A servo motor stands out of the side of a robot's elbow. It needs a cover against knocks and dust, to IP40.

From the mounting face, with the motor's axis as centre:
- the motor is 60 mm square and 116 mm long;
- its plugs lie along one side, the back, out to 41.5 mm from the axis;
- four M4 threads in the face, at ±54 mm front to back and ±23 mm up and down;
- a cable conduit enters at the back through a split rubber block, 20 x 20 mm, right at the mounting face;
- the elbow's box overhangs the motor, its underside 43 mm above the axis.

The motor runs warm, so the material must be flame retardant to V-0. The cover must come off without unplugging the conduit. 1,000 a year are needed, in a dark colour that needs no paint.

Fitting a deep box round a motor in sheet metal means folding, welding and painting. At 1,000 a year I prefer one moulding in PC-ABS V0, coloured through.

The shell is 86 by 80 mm and 125 mm deep, set off centre: 39 mm to the front and 47 mm to the back, where the plugs are. That leaves 6.5 mm past the motor's far end, 3 mm under the elbow's box, and 1 mm outside the plugs, where the leaning wall comes closest. Walls are 2.5 mm throughout. Sides lean in by 1°, so that the deep core pulls out, and the corners are rounded.

Ears 3.5 mm thick at the rim take the four screws outside the shell, where a straight key reaches them. A 20 mm notch, open at the rim, runs through the back wall and its ear. The rubber block slides into it, so the cover lifts away and leaves the conduit in place.

The model, in FreeCAD:

```python
"""Elbow motor cover. The motor's axis is the x axis and the mounting face lies at x = 16; the cover runs from there toward -x. The back is +y, and up is +z."""

import math
import FreeCAD as App
import Part
from FreeCAD import Vector

DRAFT = 1.2
CLEAR = {3: 3.4, 4: 4.5, 5: 5.5, 6: 6.6, 8: 9, 10: 11}


def grid(du, dv, centre=(0, 0)):
    return [(centre[0] + i * du / 2, centre[1] + j * dv / 2) for i, j in ((1, 1), (-1, 1), (-1, -1), (1, -1))]


COVER_WALL = 2.5
MOTOR_COVER_EAR = 3.5
COVER_NOTCH = 20
J3_MOTOR_FACE = 16
J3_COVER, J3_COVER_END = (-39, 47, 80), -109


def drafted(u0, u1, v0, v1, start, end, radius=0, angle=DRAFT):
    """An extrusion that narrows from the parting at `start` toward the end."""
    inset = abs(end - start) * math.tan(math.radians(angle))
    parting = window(start, u0, u1, v0, v1, radius)
    tip = window(end, u0 + inset, u1 - inset, v0 + inset, v1 - inset, radius - inset if radius else 0)
    return Part.makeLoft([parting, tip], True, True)


def window(at, u0, u1, v0, v1, radius=0):
    """A rectangle square to the x axis; u runs along y and v along z."""
    if not radius:
        corners = [(u0, v0), (u1, v0), (u1, v1), (u0, v1), (u0, v0)]
        return Part.makePolygon([Vector(at, u, v) for u, v in corners])
    r = radius
    k = r * (1 - math.sqrt(0.5))

    def line(a, b):
        return Part.LineSegment(Vector(at, *a), Vector(at, *b)).toShape()

    def arc(a, b, c):
        return Part.Arc(Vector(at, *a), Vector(at, *b), Vector(at, *c)).toShape()

    return Part.Wire([
        line((u0 + r, v0), (u1 - r, v0)),
        arc((u1 - r, v0), (u1 - k, v0 + k), (u1, v0 + r)),
        line((u1, v0 + r), (u1, v1 - r)),
        arc((u1, v1 - r), (u1 - k, v1 - k), (u1 - r, v1)),
        line((u1 - r, v1), (u0 + r, v1)),
        arc((u0 + r, v1), (u0 + k, v1 - k), (u0, v1 - r)),
        line((u0, v1 - r), (u0, v0 + r)),
        arc((u0, v0 + r), (u0 + k, v0 + k), (u0 + r, v0)),
    ])


rim = J3_MOTOR_FACE
end = J3_COVER_END
screws = grid(108, 46)

front, back, high = J3_COVER
reach, spread = screws[0]

cover = drafted(front, back, -high / 2, high / 2, rim, end, radius=6, angle=1)
cover = cover.makeFillet(2, [e for e in cover.Edges if abs(e.CenterOfMass.x - end) < 0.01])

ears = drafted(-reach - 5, reach + 5, -spread - 6, spread + 6, rim, rim - MOTOR_COVER_EAR, radius=6)
cover = cover.fuse(ears).removeSplitter()

for y, z in screws:
    cover = cover.cut(Part.makeCylinder(CLEAR[4] / 2, MOTOR_COVER_EAR + 2, Vector(rim - MOTOR_COVER_EAR - 1, y, z), Vector(1, 0, 0)))

inner = drafted(front + COVER_WALL, back - COVER_WALL, -high / 2 + COVER_WALL, high / 2 - COVER_WALL,
                rim, end + COVER_WALL, radius=6 - COVER_WALL, angle=1)
cover = cover.cut(inner)

notch = drafted(back - 8, reach + 12, -COVER_NOTCH / 2, COVER_NOTCH / 2, rim, rim - COVER_NOTCH, angle=1)
cover = cover.cut(notch)

result = cover
Part.show(result)
```
